- Needed: 1,600 a year, four on each machine.
- Job: hides the screws in the end of a table unit, and comes off when a belt is tightened.
- Datum: middle of the unit, and the deck it stands on.
- End block behind it: flat, 120 wide, 32 high, with M3 threads at ±45, 11.5 up. All other screws lie below its face.
- Cover above: underside 32 up, overhanging the block's face by 2.
- It carries no load but a knock by hand. The front ones face the operator, and glue is wiped off them.

Nothing loads this plate, so looks and quick removal decide. I cut it by laser from 2 mm 5052 sheet, then tumble and anodise it, so it takes wiping without paint to chip. Two millimetres brings it level with the cover's end.

It is 120 wide and 31.7 high. The missing 0.3 is at the bottom, so the plate doesn't jam between deck and cover and slips out with the cover still on. Corners have a 1.5 radius. Two 3.4 holes take M3 screws, which is all the fitter undoes to reach the belt's tensioning screws. There are no bends and no threads in it.

The part in CadQuery (millimetres):

```python
"""Y face plate. x = 0 is the unit's middle; y runs up, and y = 0 is 3 above the deck."""

import cadquery as cq

SHEET_T = 2
BED_FLOOR = 3
HOUSING_W = 120
END_H = 32
FACE_SCREWS = (45, 8.5)
BOTH = (-1, 1)
CLEAR = {3: 3.4, 4: 4.5, 5: 5.5, 6: 6.6, 8: 9}

y0, y1 = 0.3 - BED_FLOOR, END_H - BED_FLOOR

plate = (
    cq.Workplane("XY")
    .center(0, (y0 + y1) / 2)
    .rect(HOUSING_W, y1 - y0)
    .extrude(SHEET_T)
    .edges("|Z")
    .fillet(1.5)
)
screws = (
    cq.Workplane("XY")
    .pushPoints([(s * FACE_SCREWS[0], FACE_SCREWS[1]) for s in BOTH])
    .circle(CLEAR[3] / 2)
    .extrude(SHEET_T)
)

result = plate.cut(screws)
```
